1,200 a year of this one: the rotating top of a drone motor, which joins magnet ring, shaft and propeller. Heights are from the motor's mounting face.

- Magnet ring: 78 mm outside, 75 inside, top edge at 29 mm, bonded on.
- Shaft: 12.04 mm, pressed in. Its 16 mm head bears down at 35 mm.
- Upper bearing: inner ring 12 to 15.8 mm across, top at 27 mm. The bell clamps this ring and nothing else of the bearing.
- Fixed boss: 28 mm across, up to 27 mm. Windings reach 27 mm, out to radius 33.
- Propeller holder: seats at 35 mm, with two M4 screws 13 mm either side of the axis.

It passes 3 N m and 82 N of lift, at up to 6,200 rpm. Cooling air must get out at the top. The rotor is balanced after assembly, so leave somewhere for balancing putty that it can't fly off.

Runout matters most at 6,200 rpm. The outside, the 12 mm bore and the ring's spigot are therefore turned in one chucking, from 6061-T6 bar.

A 74.95 mm spigot, 2 mm long, centres the magnet ring and leaves a thin glue gap. The hub is 8 mm long in the bore. It ends below in a 15.8 mm collar that touches only the bearing's inner ring; around it the underside rises to 29 mm, 2 mm clear of the boss. The propeller's M4 threads get 6 mm of metal there.

Between hub and rim the web is 2.5 mm thick, 3.5 mm above the windings. Six vents, 5 mm wide, leave ribs about 10.4 mm wide. At radius 28, 3 N m is 107 N over 156 mm² of rib, under 1 MPa, so the vents cost no useful strength.

The recess has a rim all round. Epoxy putty goes on its sloping inner side: rotation presses it against metal, and its bond keeps it from creeping down the slope.

The part in CadQuery (millimetres):

```python
"""Motor bell. With its shaft and magnet ring in, it is balanced to G2.5 by epoxy putty inside the rim of its recess."""

import math

import cadquery as cq

GLUE_GAP = 0.1
MOTOR_D = 78
BOSS_Z = 27
BEARING_BORE = 12
INNER_RING_D = 15.8
RING_WALL = 1.5
BELL_Z = 29
BELL_TOP = 33
HUB_D = 38
HUB_Z = 35
BELL_VENT_R, BELL_VENT_W, BELL_VENT_ARC, BELL_VENTS, BELL_WEB = 28, 5, 28, 6, 2.5
HOLDER_SCREW_Y = 13


def turned(profile):
    """A solid of revolution about z from (radius, z) corners."""
    return cq.Workplane("XZ").polyline(profile).close().revolve(360, (0, 0, 0), (0, 1, 0))


def polar(radius, angle):
    return radius * math.cos(math.radians(angle)), radius * math.sin(math.radians(angle))


def vent_slots(plane, radius, width, arc, angles):
    inner, outer = radius - width / 2, radius + width / 2
    slots = plane
    for angle in angles:
        start, end = angle - arc / 2, angle + arc / 2
        slots = (
            slots.moveTo(*polar(outer, start))
            .threePointArc(polar(outer, angle), polar(outer, end))
            .threePointArc(
                tuple(c + t for c, t in zip(polar(radius, end), polar(width / 2, end + 90))),
                polar(inner, end),
            )
            .threePointArc(polar(inner, angle), polar(inner, start))
            .threePointArc(
                tuple(c + t for c, t in zip(polar(radius, start), polar(width / 2, start - 90))),
                polar(outer, start),
            )
            .close()
        )
    return slots


BELL_SPIGOT = (MOTOR_D - 2 * RING_WALL - GLUE_GAP / 2) / 2
BELL_ABOVE = [(HUB_D / 2 - 1, HUB_Z), (HUB_D / 2 + 1, BELL_TOP), (MOTOR_D / 2 - 6, BELL_TOP), (MOTOR_D / 2 - 0.7, BELL_TOP - 1.5), (MOTOR_D / 2, BELL_TOP - 2.2)]
BELL_RIM = [(BELL_SPIGOT - 0.3, BOSS_Z), (BELL_SPIGOT, BOSS_Z + 0.3), (BELL_SPIGOT, BELL_Z), (MOTOR_D / 2, BELL_Z)]
BELL_BELOW = [(INNER_RING_D / 2, BOSS_Z), (INNER_RING_D / 2 + 2, BELL_Z), (HUB_D / 2 - 2, BELL_Z), (HUB_D / 2 - 0.5, BELL_TOP - BELL_WEB),
              (BELL_SPIGOT - 5.5, BELL_TOP - BELL_WEB), (BELL_SPIGOT - 2, BOSS_Z)]
BELL_VENT_ANGLES = range(0, 360, 360 // BELL_VENTS)

bell = turned([(BEARING_BORE / 2, BOSS_Z), *BELL_BELOW, *BELL_RIM, *BELL_ABOVE[::-1], (BEARING_BORE / 2, HUB_Z)])

base = cq.Workplane("XY", origin=(0, 0, BOSS_Z))
vents = vent_slots(base, BELL_VENT_R, BELL_VENT_W, BELL_VENT_ARC, BELL_VENT_ANGLES).extrude(HUB_Z - BOSS_Z)
screw_holes = (
    cq.Workplane("XY", origin=(0, 0, BOSS_Z))
    .pushPoints([(0, -HOLDER_SCREW_Y), (0, HOLDER_SCREW_Y)])
    .circle(4 / 2)
    .extrude(HUB_Z - BOSS_Z)
)

result = bell.cut(vents).cut(screw_holes)
```
